This hub joins a rover's wheel to its 12 mm axle. Zero is the face that the wheel lies on. Inboard, the axle has a 15 mm shoulder at 29.5 mm and a 4 x 4 key from 3 to 23 mm. Outboard, a circlip, 18.4 mm across its lugs, sits at 6.6 mm and the axle ends at 9.5 mm. The wheel's steel disc is 4 mm thick with a 26.6 mm bore, and is held by four M8 bolts on a 70 mm circle. Halfway between them, on a 66 mm circle, four M6 nuts, 10 mm across flats, and their studs stand up to 8 mm behind the disc. The wheel brings 135 N of weight, 95 N sideways at 127 mm radius and 6.3 N m. The wheel must come off without disturbing the hub. Damp, ammonia-laden air; 40 a year.

I turn the hub from 6061 bar and anodise it. Spigot, face and bore are cut in one chucking, so the wheel runs true.

The flange is 86 mm across, which leaves 4 mm outside the M8 threads. At 12 mm thick it gives those threads one and a half diameters of aluminium, and it swallows the rim nuts in four 13 mm holes. The wheel then lies flat on the face.

A 26 mm spigot, 14 mm long, centres the wheel. Its 21 mm recess starts at 6.5 mm and hides the circlip and the axle's end, with room for the lugs.

The key presses with 6.3 / 0.006 = 1,050 N on about 16 x 1.5 mm, or 44 MPa, which the alloy bears easily. The 28 mm barrel leaves 6.2 mm over the keyway for an M5 set screw, placed behind the flange and on the key to take out its play.

The part in CadQuery (millimetres):

```python
"""Hub. The wheel lies on z = 0, centred by the spigot and clocked by its nuts."""

import cadquery as cq

TRACK = 472
WHEEL_X = TRACK / 2
SHAFT_D = 12
KEY = 4
KEYWAY_TOP = 7.8
LEAD_IN = 0.5
RIM_T = 2
BOLT_PCD, BOLTS = 70, 4  # they hold the wheel on its hub
RIM_STUD_PCD = 66
NUT_ROOM = 13
HUB_D, HUB_L, HUB_FLANGE_D, HUB_FLANGE_T, SPIGOT_D, SPIGOT_L = 28, 29.5, 86, 12, 26, 14
RECESS_D, RECESS_Z = 21, 6.5  # the axle's end and its circlip lie sunk in the spigot
HUB_FACE = WHEEL_X - RIM_T
HUB_SCREW_X = 214

flange = cq.Workplane("XY").circle(HUB_FLANGE_D / 2).extrude(-HUB_FLANGE_T).edges("%CIRCLE").chamfer(LEAD_IN)
spigot = cq.Workplane("XY").circle(SPIGOT_D / 2).extrude(SPIGOT_L)
bore = cq.Workplane("XY").circle(SHAFT_D / 2).extrude(HUB_L, both=True)
recess = cq.Workplane("XY", origin=(0, 0, RECESS_Z)).circle(RECESS_D / 2).extrude(SPIGOT_L)
keyway = cq.Workplane("XY").box(KEYWAY_TOP, KEY, 2 * HUB_L, centered=(False, True, True))
bolt_holes = cq.Workplane("XY").polarArray(BOLT_PCD / 2, 0, 360, BOLTS).circle(8 / 2).extrude(-HUB_FLANGE_T)  # M8
rim_studs = cq.Workplane("XY").polarArray(RIM_STUD_PCD / 2, 45, 360, BOLTS).circle(NUT_ROOM / 2).extrude(-HUB_FLANGE_T)
screw = cq.Workplane("YZ", origin=(0, 0, HUB_SCREW_X - HUB_FACE)).circle(5 / 2).extrude(HUB_D)  # M5, over the key

hub = (
    cq.Workplane("XY")
    .circle(HUB_D / 2)
    .extrude(-HUB_L)
    .union(flange)
    .union(spigot)
    .cut(bore)
    .cut(recess)
    .faces("<Z or >Z")
    .edges()
    .chamfer(LEAD_IN)
    .cut(keyway)
    .cut(bolt_holes)
    .cut(rim_studs)
    .cut(screw)
)

result = hub
```
